Three loose blades swing under the disc of a small robotic mower and are flung out as it spins. They trim a few millimetres of grass each day, and the owner replaces them when they are blunt.

- Pivot: a 6 mm round shoulder at 62 mm radius, with 1.4 mm between the disc and the screw's head.
- The cut must be at least 150 mm wide, and nothing may pass 90 mm from the disc's axis, so that it clears the guard.
- The disc runs at 2,900 rpm and can turn either way.
- A blade that hits a stone must fold back and carry little energy, and it must not shatter.
- Wet grass and sand.
- 90,000 a year for new mowers, plus spares, so it has to be cheap.

Grass trimmed daily is soft, so the blade can be thin and light. I take hardened spring steel strip, 0.6 mm thick: it is tough enough to bend on a stone rather than shatter. A plate of 35 x 18 mm weighs 2.6 g. With its centre at about 67 mm radius it pulls outward with 0.0026 × 304² × 0.067 = 16 N, enough to stand straight in grass and little enough to fold back.

The hole lies off centre, so the tip reaches 22.5 mm beyond the pivot: 84.5 mm from the axis, for a 169 mm cut inside the 90 mm limit. At 6.3 mm the hole turns freely on the shoulder, and 0.8 mm of height is left for dirt to work out.

Both long edges are ground at 15°, so the blade cuts whichever way the disc turns. The grinding stops 0.15 mm short of the far face, because a true knife edge would chip in sand. Blanking outline and hole in one stroke keeps it cheap.

The part in build123d (millimetres):

```python
"""Blade."""

import math
from build123d import *

def slope(angle):
    return math.tan(math.radians(angle))


def side_profile(points, half_width):
    """An outline (y, z) drawn right across."""
    return Solid.extrude(Face(Wire.make_polygon([(-half_width, y, z) for y, z in points])), (2 * half_width, 0, 0))


BLADE = (35, 18, 0.6)
BLADE_HOLE = 6.3
BLADE_TIP = 22.5
BLADE_CORNER = 1
BLADE_BEVEL, BLADE_ANGLE = 0.45, 15  # depth and angle of the grinding

length, width, thick = BLADE
reach = BLADE_BEVEL / slope(BLADE_ANGLE)
with BuildPart() as blade:
    with BuildSketch():
        with Locations((BLADE_TIP - length / 2, 0)):
            RectangleRounded(length, width, BLADE_CORNER)
        Circle(BLADE_HOLE / 2, mode=Mode.SUBTRACT)
    extrude(amount=thick)
    add([side_profile([(side * width / 2, thick - BLADE_BEVEL), (side * width / 2, thick), (side * (width / 2 - reach), thick)], 30) for side in (1, -1)], mode=Mode.SUBTRACT)

result = blade.part
```
